The driven wheel of an 18.5 kg robotic mower has its motor inside. This part is the turning housing that carries magnets, tyre and outer bearing. Datum: its joint face with the inner cover is z = 0, z runs outward; mm.

- Magnet ring: outside 163, 24 long, outer end at z 35. The gap to the fixed stator is only 0.5. End windings reach z 37.
- Cover: a 163 spigot enters by 7, and its O-ring seals against this part's bore at z 1.8 to 4.5; six M4 screws on a 173 circle.
- Bearing: 32 outside, 9 wide, z 39 to 48; its outer ring turns with this part.
- Tyre: bore 172, z 0 to 46, with six 9.6 keyways on the same 173 circle.
- Wheel trim: three 3.5 tapping screws on a 62 circle, seats at z 49. It leaves room to z 54 within 80 diameter, and z 44 outside that.
- Loads: 14 Nm peak; 250 N at this bearing off a kerb.
- Rain and mud must stay out. 20,000 a year.

At 20,000 a year a die casting in A380 gives housing and rim in one piece. What it can't give is the accuracy that a 0.5 mm air gap needs. So joint face, magnet seat and bearing seat are turned in one chucking, and they come out concentric.

The rim's wall is 4.5 mm near the joint and about 3.7 mm at the magnets' shoulder; the end wall is 3.5 mm. The bearing sits in a hub with a closed end, so there is no opening to seal on that side. Its seat is 31.98 mm, a press fit for the turning ring, and 0.2 mm deeper than the bearing.

Six ribs on the outside do two jobs. They key the tyre, at 14 / 0.0865 / 6 = 27 N each, and they give the metal for the M4 threads, which are 10 mm deep. Three pads with cored holes carry the trim. All the cast shapes draw along the axle.

The model, in CadQuery:

```python
"""Motor shell. The joint face is on z = 6 here, so each z is 6 more than in the brief."""

import math
import cadquery as cq


def sin(angle):
    return math.sin(math.radians(angle))


def cos(angle):
    return math.cos(math.radians(angle))


def tan(angle):
    return math.tan(math.radians(angle))


def polar(radius, count, start=0):
    return [(radius * cos(start + 360 * k / count), radius * sin(start + 360 * k / count)) for k in range(count)]


RIM_R = 86
BEAD_W = 6
KEY_R = 86.5
KEYS = 6
SHELL_END, SHELL_WALL, MAGNET_R, MAGNET_Z = 45, 3.5, 81.5, (17, 41)
BEARING_6002 = (15, 20.4, 32, 9)
OUTER_BEARING_Z = 45
HUB_SEAT_R = (BEARING_6002[2] - 0.02) / 2
FLOAT = 0.2
SHELL_FLOOR = OUTER_BEARING_Z + BEARING_6002[3] + FLOAT
DISH_SCREWS = polar(31, 3, 30)
COVER_SCREW_PAD = 55


def pins(points, d, tip, root, draft):
    """Bosses or core pins, d across at the tip and wider at the root."""
    height = abs(root - tip)
    cone = cq.Solid.makeCone(d / 2, d / 2 + height * tan(draft), height, cq.Vector(0, 0, tip), cq.Vector(0, 0, root - tip))
    return cq.Workplane("XY").pushPoints(points).eachpoint(lambda loc: cone.moved(loc))


def turned(profile):
    """A profile of corners (r, z), turned about z."""
    return cq.Workplane("XZ").polyline(profile).close().revolve(360, (0, 0, 0), (0, 1, 0))


def round_ring(body, radius, fillet):
    """Rounds the circular edge of the given radius."""
    return body.edges("%CIRCLE").filter(lambda e: abs(e.radius() - radius) < 0.01).fillet(fillet)


def motor_shell_casting():
    top, outer = SHELL_END + SHELL_WALL, BEARING_6002[2] / 2
    shell = turned([
        (0, 55), (outer - 2.9, 55), (outer - 2.5, 53.5), (outer - 0.8, 53.5), (outer - 0.4, SHELL_END),
        (MAGNET_R - 3, SHELL_END), (MAGNET_R - 2.8, MAGNET_Z[1] - 0.4), (MAGNET_R - 1.3, MAGNET_Z[1] - 0.4),
        (MAGNET_R - 0.4, BEAD_W - 0.5), (RIM_R, BEAD_W - 0.5), (RIM_R - 1, top),
        (outer + 4.4, top), (outer + 4, 58), (0, 58),
    ])
    for radius, fillet in [(MAGNET_R - 3, 1.5), (RIM_R - 1, 3), (outer + 4.4, 1.5), (outer + 4, 2)]:
        shell = round_ring(shell, radius, fillet)
    return (
        shell
        .union(pins(polar(KEY_R, KEYS), 8.2, top - 4, BEAD_W - 0.5, 0.9))  # keys for the tyre, tapped for the cover
        .union(pins(DISH_SCREWS, 7.4, COVER_SCREW_PAD, top - 1, 2))
        .cut(pins(DISH_SCREWS, 2.9, SHELL_END + 1.5, COVER_SCREW_PAD + 0.5, 1.5))
    )


outer = HUB_SEAT_R
magnet_bore = turned([
    (0, 0), (100, 0), (100, BEAD_W), (MAGNET_R + 0.6, BEAD_W), (MAGNET_R, BEAD_W + 1.2),
    (MAGNET_R, MAGNET_Z[1]), (0, MAGNET_Z[1]),
])
bearing_seat = turned([
    (0, SHELL_END - 1), (outer + 1.5, SHELL_END - 1), (outer, SHELL_END + 0.5),
    (outer, SHELL_FLOOR), (0, SHELL_FLOOR),
])
shell_screw_holes = (
    cq.Workplane("XY", origin=(0, 0, BEAD_W))
    .pushPoints(polar(KEY_R, KEYS))
    .circle(4 / 2)
    .extrude(10)
)

result = motor_shell_casting().cut(magnet_bore).cut(bearing_seat).cut(shell_screw_holes)
```
